We need the piece inside a hot-water tank that each leg is screwed to. The tank's floor is 1.21 mm stainless 304 with a 9 mm hole at each leg. Taking the floor's inner face as datum, an M8 screw comes up through the hole and its tip stops 8.8 mm above the face. The piece sits over the hole under 370 mm of water at up to 100 °C, and no water may reach the screw. If an empty urn is dragged and one leg catches, the screw pulls down with about 1 kN. There are four per urn, so 6,000 a year.

The screw must hold without opening a way through the floor, so the thread is blind. The boss is turned from 304 bar, which welds to the tank and stands hot water. It is 20 mm across and 18 mm high, with a flat foot for a continuous weld round the hole.

The M8 thread is 11.5 mm deep, 2.7 mm more than the screw needs, so the screw clamps the leg before it runs out of thread. The tap drill goes to 14 mm and leaves 4 mm of solid metal above. Over 8.8 mm of engagement, 1 kN shears about 94 mm² of thread at 11 MPa. The top edge has a 0.5 mm chamfer.

The part in OpenSCAD (millimetres):

```openscad
// Leg boss.

$fn = 96;

boss_d = 20;
boss_h = 18;
chamfer = 0.5;

hole_d = 6.8;
hole_depth = 14;
cbore_d = 8;
cbore_depth = 11.5;

eps = 0.01;

module boss() {
    rotate_extrude()
        polygon([
            [0, 0],
            [boss_d / 2, 0],
            [boss_d / 2, boss_h - chamfer],
            [boss_d / 2 - chamfer, boss_h],
            [0, boss_h]
        ]);
}

// Blind counterbored hole, open at the bottom face
module cbore_hole() {
    translate([0, 0, -eps]) {
        cylinder(d = hole_d, h = hole_depth + eps);
        cylinder(d = cbore_d, h = cbore_depth + eps);
    }
}

difference() {
    boss();
    cbore_hole();
}
```
